This part is the side wall of a drone's body, between the front and rear arm. It keeps out jet spray and carries no flight load. We need 200 a year, half of them for the mirrored right side.

Datum: body centre, x forward, y left. Two plates lie 40 apart, each with a 2 mm foam gasket along its edge, to be squeezed by a third. The plates' edge runs from (-157.5, 142.5) by (-146, 134) and (195, 156) to (219.5, 171.6), with these corners rounded 5, 15, 40 and 5; at both ends it then turns square across the arm. Spacers of 6 diameter stand at (-34, 133), (72, 140) and (184, 147).

The arms leave at (244, 156), 57.5° from x, and at (-178, 122), 135°. Each has a collar with a flange 50 wide, 5 to 12 inboard of that point. Outboard of the flange is a sealing pad 37 wide, with 3 mm foam on its flanks, also to be squeezed by a third. The wall's ends must not spring outward.

A long, thin wall with hooks at both ends would need a costly mould for 200 a year. It is powder-printed in PA12 and painted, which seals the porous surface.

The wall is 3 thick and 37.3 high, which leaves 1.35 for each gasket. Three bosses of 13 slip over the spacers with 6.5 holes, so the wall needs no screws. On each boss a 9.4 pip reaches the full 40. The pips touch both plates and centre the wall, so that both gaskets are squeezed alike.

At each end the wall stops 2 from the collar's pad, for the 3 mm foam. A hook 2.5 thick then reaches 3 behind the flange, with 0.5 of room beside it and 0.2 in front, so the end can't spring out.

Everything is symmetrical about mid-height. Turned over, the same part fits the right side.

CAD program (build123d, mm):

```python
"""Side band, left. The finished part is turned 40 degrees about z from the body's axes; z = 0 is its mid-height."""

import functools
from build123d import *

UNDER = 503
BOTTOM_T = 2
GAP = 40
DECK = UNDER + BOTTOM_T
ARM_Z = DECK + GAP / 2
TAIL_X, NOTCH_X, EAR = -183, 145, 29
BAND_WALL = 3
GASKET_GAP = 1.35
SEAL_GAP = 2
BAND_H, COLLAR_PAD_W = GAP - 2 * GASKET_GAP, 37  # a pad on each arm's collar carries the band's seal line across its opening
BAND_OPENING = COLLAR_PAD_W + 2 * SEAL_GAP
SIDE_BOLTS = [(-34, 133), (72, 140), (184, 147)]
BAND_BOSS_D = 13
PIP_D = 9.4
SPACER_HOLE = 6.5
HOOK_T = 2.5
HOOK_LAP = 3
FRONT_ROOT, FRONT_ANGLE = (244, 156), 57.5
REAR_ROOT, REAR_ANGLE = (-178, 122), 135
CLAMP_W = 50
COLLAR_AT = -8.5
COLLAR_FACE = -5
COLLAR_BACK = 2 * COLLAR_AT - COLLAR_FACE


def in_plan(place, x, y=0):
    p = (place * Pos(x, y)).position
    return p.X, p.Y


ARMS = [Location((root[0], side * root[1], ARM_Z), (0, 0, side * angle))
        for root, angle, side in ((FRONT_ROOT, FRONT_ANGLE, -1), (REAR_ROOT, REAR_ANGLE, 1),
                                  (FRONT_ROOT, FRONT_ANGLE, 1), (REAR_ROOT, REAR_ANGLE, -1))]


def rounded(corners):
    """A polygon of (x, y) or (x, y, radius) corners."""
    with BuildSketch(mode=Mode.PRIVATE) as sketch:
        turn = sum(a[0] * b[1] - a[1] * b[0] for a, b in zip(corners, corners[1:] + corners[:1]))
        Polygon(*[c[:2] for c in (corners if turn > 0 else corners[::-1])], align=None)
        for x, y, *radius in corners:
            if radius:
                fillet(sketch.vertices().sort_by_distance((x, y, 0))[0], radius[0])
    return sketch.sketch


def symmetric(half):
    """The whole outline from its corners on the +y side."""
    return rounded(half + [(x, -y, *radius) for x, y, *radius in half[::-1]])


def bore(d, places, plane, depth):
    """Round holes (or bosses) from a plane along its normal."""
    with BuildSketch(plane, mode=Mode.PRIVATE) as sketch:
        with Locations(*places):
            Circle(d / 2)
    return Part() + [Solid.extrude(face, plane.z_dir * depth) for face in sketch.sketch.faces()]


@functools.cache
def body_outline():
    front, rear = ARMS[2], ARMS[1]
    return symmetric([(TAIL_X, 86, 20), (*in_plan(rear, 0, EAR), 5), (*in_plan(rear, 0, -EAR), 5), (-146, 134, 15), (195, 156, 40),
                      (*in_plan(front, 0, EAR), 5), (*in_plan(front, 0, -55), 28), (297, 78, 18), (NOTCH_X, 50, 46)])


@functools.cache
def rim_outline():
    with BuildSketch() as rim:
        add(body_outline())
        offset(amount=-BAND_WALL, mode=Mode.SUBTRACT)
    return rim.sketch


def band_outline(bolts):
    """The stretch of the rim between two arms that carries these bolts; each end hooks behind the arm's collar."""
    roots, inner, lip = [Pos(0, 0, -ARM_Z) * arm for arm in ARMS], CLAMP_W / 2 + 0.5, CLAMP_W / 2 - HOOK_LAP
    end, back, front = BAND_OPENING / 2, COLLAR_BACK - HOOK_T, COLLAR_FACE + 0.2
    hook = [(-2, end), (-2, inner + HOOK_T), (back, inner + HOOK_T), (back, lip), (COLLAR_BACK, lip), (COLLAR_BACK, inner), (front, inner), (front, end)]
    with BuildSketch(mode=Mode.PRIVATE) as rim:
        add(rim_outline())
        with Locations(*bolts):
            Circle(BAND_BOSS_D / 2)
        with Locations(*roots):
            for side in (1, -1):
                add(rounded([(x, side * y) for x, y in hook]))
            Rectangle(BAND_OPENING / 2, BAND_OPENING, mode=Mode.SUBTRACT)
    return rim.faces().sort_by_distance((*bolts[0], 0))[0]


SIDE_BAND_TURN = 40  # it lies across the printer's bed
bolts = SIDE_BOLTS
plane = Plane(Rot(0, 0, SIDE_BAND_TURN))

with BuildPart() as part:
    extrude(plane * band_outline(bolts), BAND_H / 2, both=True)
    add(bore(PIP_D, bolts, plane.offset(-GAP / 2), GAP))
    add(bore(SPACER_HOLE, bolts, plane.offset(-GAP / 2), GAP), mode=Mode.SUBTRACT)

result = part.part
```
